This part closes one side of a small field robot's lower box and carries two wheel drives and a motor driver board; one is needed a year. Measured from the point midway between the axles on its outer face (X along, Y up), the box is 320 mm long and runs from Y -60 to 59, with 25 mm bevels at its lower corners; the drives sit at X ±120, each with a 45 mm gearhead that enters from outside and a 68 mm flange on four M4 screws on a 58 mm circle. The hull inside takes 4 mm rivets at X 0, ±54 and ±108 on Y -49, and at X ±149 on Y -25 and 41; the board has M3 holes at X 0 and ±70, Y -32 and 38, 8 mm in from the outer face; and a wooden rail stands on top, 10 to 28 mm in, under M5 screws at X 0 and ±125, 18 mm in. A wheel brings up to 66 N upward and 40 N sideways at the ground, 95 mm below its axle and 40 mm out, in rain and mud.

The wheel's load comes to 66 x 0.040 + 40 x 0.095 = 6.4 N m. Across a 58 mm screw circle that is only about 110 N, so sheet will do. I cut the plate from 2 mm 5052-H32 by laser and fold one flange. The hole patterns in its face then come from the same cut and stay true to each other.

The gearhead holes are 46 mm, which leaves 0.5 mm all round and 3.3 mm of metal to the nut holes. That is a little less than nut makers advise, so the edge may bulge when the nuts are pressed in. Self-clinching nuts go into the sheet for the M4 and M5 screws, because nobody can hold a loose nut inside a closed box. The board's holes take press-in standoffs.

The top flange is 32 mm wide, so the rail's full width rests on it with 4 mm to spare. It is 316 mm long, and stops short of the box's end walls. Its inside bend radius is 4 mm. The plate's shoulders end 2 mm below the bend as relief, and sealant closes those gaps.

The model, in FreeCAD:

```python
"""Right box side."""

import math

import FreeCAD as App
import Part
from FreeCAD import Vector

CLINCH = {4: (5.4, 7.9), 5: (6.4, 8.7)}  # self-clinching nuts: shank, body
STANDOFF_D = {3: 4.2, 4: 7.1}  # press-in standoffs
LEAD_IN = 0.5
WHEEL_D = 190
WHEELBASE = 240
AXLE_Z = WHEEL_D / 2
BOX_W, FLOOR_Z, BOX_TOP, BOX_SLOPE = 170, 35, 154, 25
BOX_L = 320
HULL_T = 1.5
RELIEF = 2
SIDE_T, SIDE_R, SIDE_FLANGE = 2, 4, 32
SIDE_FLANGE_L = BOX_L - 2 * HULL_T - 1
SIDE_SHOULDER = BOX_TOP - SIDE_R - SIDE_T - RELIEF
RIVET_HOLE = 4.1
RIVET_INSET = 11
RIVETS = [(y, FLOOR_Z + RIVET_INSET) for y in range(-108, 109, 54)] + [(s * (BOX_L / 2 - RIVET_INSET), z) for s in (-1, 1) for z in (70, 136)]
GEARHEAD_D = 45
HOUSING_PCD = 58
DRIVE_Z = 98
DRIVE_HOLES = [(x, y) for x in (-70, 0, 70) for y in (-35, 35)]
DECK_SCREW_X, DECK_SCREW_YS = 67, (-125, 0, 125)


def bent_strip(x, length, top, shoulder):
    """Bent flange along x, from its free edge round the bend to the shoulder."""
    y, z = top - SIDE_T - SIDE_R, -SIDE_T - SIDE_R  # centre of the bend

    def at(py, pz):
        return Vector(x, py, pz)

    def bend(r, start, end):
        d = r * math.sqrt(0.5)
        return Part.Arc(start, at(y + d, z + d), end).toShape()

    outer = [at(top, -SIDE_FLANGE), at(top, z), at(y, 0), at(shoulder, 0)]
    inner = [at(shoulder, -SIDE_T), at(y, -SIDE_T), at(top - SIDE_T, z), at(top - SIDE_T, -SIDE_FLANGE)]
    section = Part.Wire([
        Part.makeLine(outer[0], outer[1]),
        bend(SIDE_R + SIDE_T, outer[1], outer[2]),
        Part.makeLine(outer[2], outer[3]),
        Part.makeLine(outer[3], inner[0]),
        Part.makeLine(inner[0], inner[1]),
        bend(SIDE_R, inner[1], inner[2]),
        Part.makeLine(inner[2], inner[3]),
        Part.makeLine(inner[3], outer[0]),
    ])
    return Part.Face(section).extrude(Vector(length, 0, 0))


def circles(d, points):
    return [Part.makeCylinder(d / 2, SIDE_T, Vector(x, y, -SIDE_T)) for x, y in points]


def square_pattern(pcd):
    return [(pcd / 2, 0), (0, pcd / 2), (-pcd / 2, 0), (0, -pcd / 2)]


def box_side_outline():
    """Up to the shoulders, 2 mm below the flange's bend."""
    end, low, shoulder = BOX_L / 2, FLOOR_Z - AXLE_Z, SIDE_SHOULDER - AXLE_Z
    points = [(-end, shoulder), (-end, low + BOX_SLOPE), (BOX_SLOPE - end, low), (end - BOX_SLOPE, low), (end, low + BOX_SLOPE), (end, shoulder)]
    return Part.Face(Part.makePolygon([Vector(x, y, 0) for x, y in points + points[:1]]))


standoffs = [(-x, y + DRIVE_Z - AXLE_Z) for x, y in DRIVE_HOLES]

shoulder, top = SIDE_SHOULDER - AXLE_Z, BOX_TOP - AXLE_Z
axles = [(s * WHEELBASE / 2, 0) for s in (-1, 1)]

plate = box_side_outline().extrude(Vector(0, 0, -SIDE_T))
corners = [e for e in plate.Edges if e.BoundBox.ZLength > SIDE_T / 2 and e.CenterOfMass.y < 0]
plate = plate.makeFillet(2 * HULL_T, corners)

flange = bent_strip(-SIDE_FLANGE_L / 2, SIDE_FLANGE_L, top, shoulder)
side = plate.fuse(flange).removeSplitter()

holes = circles(GEARHEAD_D + 2 * LEAD_IN, axles)
holes += circles(CLINCH[4][0], [(ax + x, ay + y) for ax, ay in axles for x, y in square_pattern(HOUSING_PCD)])
holes += circles(RIVET_HOLE, [(y, z - AXLE_Z) for y, z in RIVETS])
holes += circles(STANDOFF_D[3], standoffs)
holes += [Part.makeCylinder(CLINCH[5][0] / 2, SIDE_T, Vector(y, top, DECK_SCREW_X - BOX_W / 2), Vector(0, -1, 0)) for y in DECK_SCREW_YS]

result = side.cut(holes)
Part.show(result)
```
